We pot our own circuit boards in soft polyurethane so that they survive 600 bar in open seawater. Please design the tray that holds a board and its potting.

Centre and base are the datums. The board is 104 × 84 × 1.6 mm, stands on 4 mm spacers and has M3 screws at (±47, ±37). At least 30 mm of potting must cover it. A lid closes the top, with M3 screws at (±25, ±51). The tray's base goes against a 3 mm titanium deck with M3 threads at (±50, ±51); those screws are driven from the lid's side, through 7 mm holes in the lid.

Water must find no way in, along a screw or between potting and wall. Neighbouring parts leave 125 mm lengthwise and 122 mm across. The tray carries itself, its filling and the lid, whose glands take the pull of the board's leads. Four a year, too few for a mould.

The potting is the seal, so the wall has to bond to it. Polyurethane sticks well to ABS. At four a year the tray is milled from a sawn block.

It measures 120 × 116 × 48 mm. The pocket, 108 × 88 mm, leaves 2 mm round the board for potting to flow down. Its floor is 12 mm thick. The board's threads are blind, 7 mm deep, and nearly 3 mm of solid floor remains under the drill's point, so no hole leads outside. With the board on its spacers, 30.4 mm of potting lies over it.

The mounting screws run outside the pocket, in the thick long walls. Their 7 mm wells go down to 22 mm above the base, so 25 mm screws reach 3 mm into the deck, its full thickness. The wells keep 3.5 mm of wall on the pocket's side. The lid's threads, also blind, stand between them.

The part in build123d (millimetres):

```python
"""Potting tray."""

import math
from collections import namedtuple
from functools import cache
from build123d import *

TRAY = (120, 116, 48)
TRAY_SCREW = (50, 51)
TRAY_SEAT = 22
TRAY_FLOOR = 12
GLAND_PLATE_SCREW = (25, 51)
BOARD = (104, 84, 1.6)
BOARD_SCREW = (47, 37)
METRIC = {3: (0.5, 3.4, 5.5, 2.5, 5.7, 2), 4: (0.7, 4.5, 7, 3, 7.6, 2.5), 5: (0.8, 5.5, 8.5, 4, 9.5, 3), 6: (1, 6.6, 10, 5, 10.5, 4), 8: (1.25, 9, 13, 6, 14, 5)}
Z = Vector(0, 0, 1)
ON_FLOOR = (Align.CENTER, Align.CENTER, Align.MIN)
SIDES = (1, -1)


def corners(a, b):
    return [(i * a, j * b) for i in SIDES for j in SIDES]


def spot(point, normal=Z):
    """A place on a face; its z points out of the face."""
    return Location(Plane(Vector(point), z_dir=normal))


def spots(points, z, way=1):
    return [spot((x, y, z), Z * way) for x, y in points]


def section(points, edge=0.0):
    """Half section (radius, z) of a round piece; its square outer corners are broken by edge."""
    points, out = [Vector(p) for p in points], []
    sense = sum(a.cross(b).Z for a, b in zip(points, points[1:] + points[:1]))
    for a, b, c in zip(points[-1:] + points, points, points[1:] + points[:1]):
        u, v = (b - a).normalized(), (c - b).normalized()
        out += [b - u * edge, b + v * edge] if edge and b.X > 0 and u.cross(v).Z * math.copysign(1, sense) > 0.9 else [b]
    return Plane.XZ * Face(Wire.make_polygon(out))


Drilled = namedtuple("Drilled", "at d depth blind kind sink pitch", defaults=[False, "plain", 0, 0])


def tapped(places, m, depth, blind=False, pitch=0):
    return [Drilled(at, m, depth, blind, "tapped", 0, pitch or METRIC[m][0]) for at in places]


def clear(places, m, depth, sunk=False):
    return [Drilled(at, METRIC[m][1], depth, False, "plain", 2.24 * m * sunk) for at in places]


def drill(holes, curved=False):
    """Cuts the holes from the piece that is being built; in a doubly curved skin they are spline faces like it."""
    tools = []
    for hole in holes:
        r, bottom = hole.d / 2, hole.depth + (0 if hole.blind else 1)
        points = [(0, 1), (hole.sink / 2 + 1, 1), (r, r - hole.sink / 2)] if hole.sink else [(0, 1), (r, 1)]
        points.append((r, -bottom))
        if hole.blind and hole.kind == "tapped":
            points += [(r := r - hole.pitch / 2, -bottom), (r, -(bottom := bottom + 3 * hole.pitch))]
        points.append((0, -bottom - 0.6 * r * hole.blind))
        tools.append(hole.at * Solid.revolve(section(points), 360, Axis.Z))
    add([tool.transform_geometry(Matrix()) for tool in tools] if curved else tools, mode=Mode.SUBTRACT)


TRAY_POCKET, TRAY_WELL = (BOARD[0] + 4, BOARD[1] + 4, 5.5), 7


def tray_holes():
    """No hole leads from the pocket to the outside."""
    return (clear(spots(corners(*TRAY_SCREW), 0, -1), 3, TRAY_SEAT) + tapped(spots(corners(*BOARD_SCREW), TRAY_FLOOR), 3, 7, True)
            + tapped(spots(corners(*GLAND_PLATE_SCREW), TRAY[2]), 3, 8, True))


@cache
def make_potting_tray():
    """Of ABS, to which the potting bonds as it does to the leads' polyurethane jackets."""
    with BuildPart() as tray:
        Box(*TRAY, align=ON_FLOOR)
        with BuildSketch(Plane.XY.offset(TRAY_FLOOR)):
            RectangleRounded(*TRAY_POCKET)
        extrude(amount=TRAY[2], mode=Mode.SUBTRACT)
        with Locations(*spots(corners(*TRAY_SCREW), TRAY_SEAT)):
            Cylinder(TRAY_WELL / 2, TRAY[2], align=ON_FLOOR, mode=Mode.SUBTRACT)
        drill(tray_holes())
    return tray.part


result = make_potting_tray()
```
